A potentiometer measures the angle of a servo's output gear, and something small must join the two. Their axes may differ by a tenth or two of a millimetre, and the sensor's shaft shouldn't feel side load. Any backlash here becomes steering error.

Zero is the shoulder of the potentiometer's 3 mm shaft. From there a blade 1.0 mm thick rises 1.5 mm, its middle 0.25 mm off the axis toward +x and its flat sides facing x. The gear has a round room of 3.4 mm diameter up to +4.3 mm. Above that is a slot 1.1 mm deep, 1.5 mm wide and 2.6 mm long, lying along x with its middle 0.25 mm off the axis toward +y. Its corners are rounded to 0.2 mm.

The output swings 90 degrees each way, and the only load is the sensor's friction. There is gear grease about. Fit must be possible in one position only. 3,000 a year.

Blade and slot lie across each other, so an Oldham disc suits: each end slides in its own direction, so only friction loads the sensor's shaft sideways. I mould it in acetal, which slides well, springs and stands grease.

The body is 3 mm across and 4.2 mm long, 0.2 mm clear of the gear's room all round. Below, a fork 1.6 mm deep takes the blade. Its gap is 0.96 mm, so it grips the 1.0 mm blade. Above, a key 1.54 mm thick goes into the 1.5 mm slot. A 0.3 mm slit splits the key so that it can spring. Both ends are thus free of backlash.

The key is 2 mm long in a 2.6 mm slot, which leaves 0.3 mm at each end. But sharp upright edges would meet the slot's rounded corners after only 0.1 mm of slide, where the axes may differ by 0.2 mm; beyond that the corners would push the sensor's shaft sideways. So the key's four upright outer edges are rounded to 0.2 mm, like the slot's corners, which frees the key for the whole 0.3 mm. Fork and key follow the 0.25 mm offsets, so neither goes in half a turn out.

One side is flattened, 1.1 mm from the axis. The gate sits there, and what remains of it stays clear of the gear. Fork, slit and key all open along the axis, so the mould needs no slides.

The model, in OpenSCAD:

```openscad
// Sensor coupler.
// Oldham disc: a sprung fork for the potentiometer's blade, and across it a slit key for the output gear

$fn = 96;

FINE_LEAD_IN = 0.15;
POT_SHAFT_D = 3;
COUPLER_L = 4.2;
KEY_T = 1.5;
KEY_H = 1.1;
KEY_L = 2;
KEY_SLIT = 0.3;
BLADE_T = 1;
FORK_DEEP = 1.6;
KEY_GRIP = 0.04;  // key and fork spring by this much, so the sensor follows without backlash
KEY_R = 0.2;  // as the corners of the gear's slot, so that they don't stop the key short of the slot's ends
KEY_OFFSET = 0.25;  // key and blade lie off the axis, so neither goes in half a turn out
GATE_FLAT = 1.1;  // from the coupler's axis; keeps what is left of its gate clear of the output gear
eps = 0.01;

module body() {
    linear_extrude(COUPLER_L)
        difference() {
            circle(d = POT_SHAFT_D);
            translate([-POT_SHAFT_D, -GATE_FLAT - POT_SHAFT_D])
                square([2 * POT_SHAFT_D, POT_SHAFT_D]);
        }
}

// Stands on z = 0 and reaches eps below it, into the body
module key() {
    difference() {
        hull()
            for (x = [-1, 1], y = [-1, 1])
                translate([x * (KEY_L / 2 - KEY_R), y * ((KEY_T + KEY_GRIP) / 2 - KEY_R), 0]) {
                    translate([0, 0, -eps])
                        cylinder(r = KEY_R, h = KEY_H - FINE_LEAD_IN + eps);
                    translate([0, 0, KEY_H - FINE_LEAD_IN])
                        cylinder(r1 = KEY_R, r2 = KEY_R - FINE_LEAD_IN, h = FINE_LEAD_IN);
                }
        translate([-KEY_L, -KEY_SLIT / 2, -1])
            cube([2 * KEY_L, KEY_SLIT, KEY_H + 2]);
    }
}

// Slot for the blade, with a lead-in at its mouth
module fork_slot() {
    w = (BLADE_T - KEY_GRIP) / 2;
    mouth = w + FINE_LEAD_IN + eps;
    rotate([90, 0, 0])
        linear_extrude(2 * POT_SHAFT_D, center = true)
            polygon([
                [-mouth, -eps], [mouth, -eps],
                [w, FINE_LEAD_IN], [w, FORK_DEEP],
                [-w, FORK_DEEP], [-w, FINE_LEAD_IN]
            ]);
}

module sensor_coupler() {
    difference() {
        union() {
            body();
            translate([0, KEY_OFFSET, COUPLER_L])
                key();
        }
        translate([KEY_OFFSET, 0, 0])
            fork_slot();
    }
}

sensor_coupler();
```
